- Body of a servo motor without a fan. It holds the stator against 104 N m and passes on about 330 W, at up to 125 °C.
- Datum: front end.
- Stator: steel, 132.25 ±0.055 across, from 22 to 148, put in from the front. Its coil ends and board reach 125 across behind that.
- Shields at 0 and 190: 145 square with this body's corner notches, spigots 136.96 and 127.88, 7 long, four M6 screws each at ±63.5, ±40.
- Four M10 screws, heads 16 across, sit ahead of the front on 165 mm at 45° and are driven from the rear.
- On top, connectors at 168 (−21 across: opening 26, four M4 on 32 square) and 170 (+21.5: opening 12, four M3 on 22 square). Their O-rings lie inside the screws.
- Two M8 eye bolts, one M5 earth screw.
- 300 a year.

The section is the same from end to end, so it is extruded in 6063-T6, sawn to 190 and bored. The corners are notched 24 mm down to a tube of 72 mm radius, which leaves a straight path for the long key to the M10 screws.

The stator seat is bored to 131.96 +0.04/0 and ends in a shoulder at 148. At 170 °C the bore grows about 0.46 mm, so the stator drops in. At 125 °C some 0.15 of the grip is lost. An average pair then keeps 0.12. In a seat of 132 H7 the loosest would start at 0.155 and keep 0.005, which holds about 90 N m at a friction of 0.15: short of the 104. Here it starts at 0.195 and keeps 0.045, nine times as much, which holds about 810 N m. The tightest, at 0.345, still drops in at 170 °C. The loosest pair's grip when hot is to be tested.

The eye bolts sit 37.5 mm either side of the middle, in holes drilled 14.8 mm deep and threaded to 13 with a bottoming tap. Over the middle the wall is 6.5 mm and the holes would reach the stator; here 1 mm remains. At 41 mm there would be room for 17 mm holes, but the collars are 20 mm across and would overhang the notches by 2.5 mm, and a lifting eye must seat on its whole collar. The connectors' threads are blind, because they lie outside the O-rings. The earth screw sits in a notch and goes in after the M10 screws, since its head lies in the path of one key.

The model, in build123d:

```python
"""Motor housing. The solid's front end is at z = 0, with y up; stations in the code count from the gearbox's output face, which puts the front end at 177."""

import math
from build123d import *

DOWN = (Align.CENTER, Align.CENTER, Align.MAX)
THREADS = {3: (0.5, 2.5), 4: (0.7, 3.3), 5: (0.8, 4.2), 6: (1, 5), 8: (1.25, 6.8), 10: (1.5, 8.5), 16: (1.5, 14.5)}  # pitch, tap drill


def corners(x, y):
    return [(x, y), (-x, y), (-x, -y), (x, -y)]


MOTOR = 145
HOUSING_X = 177
REAR_X = 367
NOTCH, TUBE_R, NOTCH_FILLET = 48.5, 72, 4.5
SIDE_RIB, SIDE_RECESS, SIDE_GROOVES, GROOVE_W, GROOVE_DEPTH = 3, 18, (28, 41), 7, 1
SPIGOT_L, FRONT_SPIGOT_D, REAR_SPIGOT_D, EXTRUDED_BORE = 7, 137, 128, 127
TIE_SCREWS = corners(63.5, 40)
TIE_TAP = (6, 15)
EYES = [(216, -37.5), (263, 37.5)]  # their collars, 20 across, seat fully beside the notches
EYE_TAP, EYE_DRILL = (8, 13), 14.8  # drilled no deeper, which leaves 1 mm over the stator
POWER_AT = (345, -21)
POWER_SPAN = 32
POWER_HOLE_D = 26
SIGNAL_AT = (347, 21.5)
SIGNAL_SPAN = 22
SIGNAL_HOLE_D = 12
POWER_TAP, SIGNAL_TAP, LEAD_WAY = (4, 6.1), (3, 5.8), 20  # the threads are blind, since they lie outside the O-rings
EARTH_AT = (308, 63.5)
EARTH_TAP = (5, 9.5)
STATOR_D = 131.96  # the seat's bore, +0.04/0; the stator is 132.25 across
STACK_X = 199
STACK_L = 126
STACK_END_X = STACK_X + STACK_L


def contour(origin, runs, inside=False):
    """A turned outline as (radius, z) from runs of (diameter, station where it ends, chamfer of its free corners)."""
    points, start, way = [], 0, 1 if inside else -1
    for k, (d, end, edge) in enumerate(runs):
        end -= origin
        before, after = (min(edge, max(way * (runs[i][0] - d) / 2, 0)) if 0 <= i < len(runs) else edge for i in (k - 1, k + 1))
        for point in ((d / 2 + way * before, start), (d / 2, start + before), (d / 2, end - after), (d / 2 + way * after, end)):
            if not points or math.dist(point, points[-1]) > 1e-6:
                points.append(point)
        start = end
    return points


HOUSING_BORE = contour(HOUSING_X, [(FRONT_SPIGOT_D, HOUSING_X + SPIGOT_L + 0.5, 1), (STATOR_D, STACK_END_X, 1), (EXTRUDED_BORE, REAR_X - SPIGOT_L - 1, 0), (REAR_SPIGOT_D, REAR_X, 1)], True)


def half_section(outside, inside=()):
    """The sketch that a turned piece is revolved from; where the inside ends short, the piece is solid."""
    closing = [(0, outside[-1][1]), (0, inside[-1][1] if inside else 0)] if not inside or inside[-1][1] < outside[-1][1] else []
    with BuildSketch(Plane.XZ) as section:
        with BuildLine():
            Polyline(*outside, *closing, *reversed(inside), close=True)
        make_face()
    return section.sketch


def facing_up(z):
    return Plane.XY.offset(z)


def facing_down(z):
    return Plane((0, 0, z), x_dir=(1, 0, 0), z_dir=(0, 0, -1))


def on_face(face, points):
    """Places square to a face, at the points (x, y) of the piece."""
    return [Plane((x, y, face.origin.Z), z_dir=face.z_dir) for x, y in points]


def drilled(places, d, depth, edge=0):
    with Locations(*places):
        Cylinder(d / 2, depth, align=DOWN, mode=Mode.SUBTRACT)
        if edge:
            Cone(d / 2, d / 2 + edge, edge, align=DOWN, mode=Mode.SUBTRACT)


def drill_depth(size, depth):
    return depth + 1.6 * THREADS[size][0]


def tapped(places, size, depth):
    drilled(places, THREADS[size][1], drill_depth(size, depth))
    drilled(places, size, depth)


def motor_outline():
    """The square with its four corners notched down to the stator tube."""
    with BuildSketch() as outline:
        Rectangle(MOTOR, 2 * NOTCH)
        Rectangle(2 * NOTCH, MOTOR)
        Circle(TUBE_R)
        fillet([v for v in outline.vertices() if math.hypot(v.X, v.Y) < TUBE_R + 0.01], NOTCH_FILLET)
        fillet([v for v in outline.vertices() if max(abs(v.X), abs(v.Y)) > MOTOR / 2 - 0.01], 0.8)
    return outline.sketch


def housing_section():
    with BuildSketch() as recesses:
        with Locations(*corners(MOTOR / 2, (SIDE_RIB + SIDE_RECESS) / 2)):
            Rectangle(20, SIDE_RECESS - SIDE_RIB)
        Circle(TUBE_R - 0.2, mode=Mode.SUBTRACT)
        with Locations(*[at for v in SIDE_GROOVES for at in corners(MOTOR / 2, v)]):
            Rectangle(2 * GROOVE_DEPTH, GROOVE_W)
    with BuildSketch() as section:
        add(motor_outline())
        add(recesses.sketch, mode=Mode.SUBTRACT)
    return section.sketch


def on_top(points):
    """Places on the top of the motor housing, at (station, across)."""
    return [Plane((u, MOTOR / 2, x - HOUSING_X), z_dir=(0, 1, 0)) for x, u in points]


def base_screws(at, span):
    return [(at[0] + x, at[1] + u) for x, u in corners(span / 2, span / 2)]


POWER_SCREWS, SIGNAL_SCREWS = base_screws(POWER_AT, POWER_SPAN), base_screws(SIGNAL_AT, SIGNAL_SPAN)

length = REAR_X - HOUSING_X
with BuildPart() as housing:
    extrude(housing_section(), amount=length)
    revolve(half_section(HOUSING_BORE), Axis.Z, mode=Mode.SUBTRACT)
    tapped(on_face(facing_down(0), TIE_SCREWS) + on_face(facing_up(length), TIE_SCREWS), *TIE_TAP)
    drilled(on_top(EYES), THREADS[EYE_TAP[0]][1], EYE_DRILL)
    drilled(on_top(EYES), *EYE_TAP)
    drilled(on_top([POWER_AT]), POWER_HOLE_D, LEAD_WAY)
    drilled(on_top([SIGNAL_AT]), SIGNAL_HOLE_D, LEAD_WAY)
    tapped(on_top(POWER_SCREWS), *POWER_TAP)
    tapped(on_top(SIGNAL_SCREWS), *SIGNAL_TAP)
    tapped([Plane((-NOTCH, EARTH_AT[1], EARTH_AT[0] - HOUSING_X), z_dir=(-1, 0, 0))], *EARTH_TAP)

result = housing.part
```
